An electrics box on an outdoor vehicle needs a cover that one person can take off without tools. The box is 274 mm wide, and its end plates stand up past the rim, 1,284 mm apart. On the rim lies a 3 mm foam seal. Eight knobs with 12 mm shoulders hold the cover down; from the middle of the box they stand 247 and 596 mm out along the length and 120 mm across. The shoulders are 3.9 mm long and land on the rim, and the cover's underside should then lie 2 mm above it. Rain, washing and vibration are daily conditions. Two a year.

The shoulders settle the thickness: 3.9 mm less the 2 mm gap leaves 1.9 mm of sheet. I use aluminium 5052, light to lift and easy to fold, laser cut and powder coated.

Both long edges fold down by 18 mm. The lips reach 16 mm below the rim, so rain running off the top drips outside the seal, and they stiffen the long edges. Inside, the lips are 275.2 mm apart, 0.6 mm clear of the box on each side, so the cover drops on without jamming. It is 1,282 mm long, which leaves 1 mm to each end plate, and the ends need no fold.

The eight holes are 13 mm, loose round the shoulders, so all the knobs find their threads. The longest stretch between knobs is 494 mm. The foam will lift the lid most in its middle, and that is where I would test it first with a hose.

The model, in CadQuery:

```python
"""Box lid."""

import cadquery as cq

SHEET_THIN = 1.9
BEND_R_THIN = 2
BOX_L = 1284
BOX_W = 274
LID_LIP = 18
KNOB_SHOULDER = 12
KNOB_X, KNOB_Y = (-596, -247, 247, 596), 120

KNOB_SPOTS = [(x, y) for y in (-KNOB_Y, KNOB_Y) for x in KNOB_X]
LID_HALF = BOX_W / 2 + 0.6
LID_L = BOX_L - 2

inside = (
    cq.Workplane("XY", origin=(0, 0, -LID_LIP))
    .box(LID_L, 2 * LID_HALF, LID_LIP, centered=(True, True, False))
    .edges("|X and >Z")
    .fillet(BEND_R_THIN)
)

lid = (
    cq.Workplane("XY", origin=(0, 0, -LID_LIP))
    .box(LID_L, 2 * (LID_HALF + SHEET_THIN), LID_LIP + SHEET_THIN, centered=(True, True, False))
    .edges("|X and >Z")
    .fillet(BEND_R_THIN + SHEET_THIN)
    .cut(inside)
    .faces(">Z")
    .workplane(origin=(0, 0, 0))
    .pushPoints(KNOB_SPOTS)
    .hole(KNOB_SHOULDER + 1)
)

result = lid
```
